- The part closes the hub of a six-arm folding drone from above and ties the arm hinges together.
- Datum: hub centre and the plate's underside; arms every 60 degrees.
- Hinges below: M2.5 threads 73.3 and 99.5 mm out on each arm's line, 10.6 mm to each side.
- Each arm pivots 106.5 mm out and 25.5 mm below the underside. As it folds down, the top corner of its root starts 102.5 mm out and swings outward on a 25.6 mm radius.
- A latch spring lies under each arm's line, 75 to 88 mm out; the user should be able to see it.
- A controller seat lies on top, held by M3 screws on a 45 mm radius at 60, 120, 240 and 300 degrees. Cable ties go through both.
- Load: 92 N inward at each hinge.
- Bare boards lie beneath. Outdoor use; weight and cost count.
- Yearly need: 300.

The load lies in the plane of the plate, so 1.5 mm sheet is enough. I take phenolic laminate, which insulates and is cheap, and rout it.

Each lobe must end before the arm's root rises through the plate's level. At 103 mm out the root's corner is still 0.1 mm below the underside; a lobe that reached the pivot would be struck. Lobes are 28 mm wide at the tip, and the rim draws in to 87.5 mm between them.

A window over each latch shows the spring. In the middle, six windows inside a 58.5 mm radius leave spokes 18 mm wide. Each spoke has a 5.5 mm slot for cable ties and an M3 clearance hole. All six spokes are alike, so the plate fits in any of six positions.

The model, in build123d:

```python
"""Top plate."""

from math import cos, radians, sin
from build123d import *

ARMS = 6
ARM_ANGLES = [360 / ARMS * k for k in range(ARMS)]
SHEET = 1.5  # the plate's thickness
M25_CLEAR = 2.9
M3_CLEAR = 3.4
PIVOT_R = 106.5  # from the frame's centre
SCREW_Y = 10.6
TOP_SCREWS_X = (-33.2, -7)
LOBE_R, LOBE_HALF = 103, 14  # a lobe's tip: its distance out and half its width
HOLLOW_R = 87.5
HOLLOW_HALF = 26.5
HOLLOW_BLEND = 40
HUB_WINDOW_R, SPOKE_W, HUB_WINDOW_CORNER = 58.5, 18, 5
SPOKE_SLOT = (12, 38)
SPOKE_SLOT_W = 5.5
LATCH_WINDOW = ((71.5, 3.6, 3), (94.5, 10, 1.3), (89, 0, 10))  # corners (x, y, radius) of one half
STAR_R = 45


def turned(x, y, angle):
    c, s = cos(radians(angle)), sin(radians(angle))
    return x * c - y * s, x * s + y * c


def both_sides(half):
    """The corners of an outline that is symmetric about x, from those on one side."""
    return [*half, *((x, -y, r) for x, y, r in reversed(half) if y)]


def outline(corners):
    """A face through corners (x, y, radius)."""
    points = [(x, y) for x, y, _ in corners]
    if sum(a[0] * b[1] - a[1] * b[0] for a, b in zip(points, points[1:] + points[:1])) < 0:
        points.reverse()
    with BuildSketch(mode=Mode.PRIVATE) as face:
        Polygon(*points, align=None)
        for x, y, radius in corners:
            if radius:
                fillet(face.vertices().sort_by_distance((x, y, 0))[0], radius)
    return face.sketch


def lobe(tip, tip_half, blend, angle):
    """One lobe of a centre plate with the hollows' ends on both sides of it."""
    half = [(tip, tip_half, 1), (*turned(HOLLOW_R, -HOLLOW_HALF, 180 / ARMS), blend)]
    corners = [(x, -y, r) for x, y, r in reversed(half)] + half
    return [(*turned(x, y, angle), r) for x, y, r in corners]


def bracket_screws(along, angles=ARM_ANGLES):
    return [turned(PIVOT_R + x, side * SCREW_Y, angle) for angle in angles for x in along for side in (-1, 1)]


rim = outline([corner for angle in ARM_ANGLES for corner in lobe(LOBE_R, LOBE_HALF, HOLLOW_BLEND, angle)])
latch_window = outline(both_sides(LATCH_WINDOW))
with BuildSketch() as hub_windows:
    Circle(HUB_WINDOW_R)
    with PolarLocations(0, ARMS // 2, angular_range=180):
        Rectangle(3 * HUB_WINDOW_R, SPOKE_W, mode=Mode.SUBTRACT)
    fillet(hub_windows.vertices(), HUB_WINDOW_CORNER)
with BuildPart() as plate:
    with BuildSketch():
        add(rim)
        add(hub_windows.sketch, mode=Mode.SUBTRACT)
        with PolarLocations(0, ARMS):
            add(latch_window, mode=Mode.SUBTRACT)
        with PolarLocations(sum(SPOKE_SLOT) / 2, ARMS):
            SlotOverall(SPOKE_SLOT[1] - SPOKE_SLOT[0], SPOKE_SLOT_W, mode=Mode.SUBTRACT)
    extrude(amount=SHEET)
    with PolarLocations(STAR_R, ARMS):
        Hole(M3_CLEAR / 2)
    with Locations(*bracket_screws(TOP_SCREWS_X)):
        Hole(M25_CLEAR / 2)

result = plate.part
```
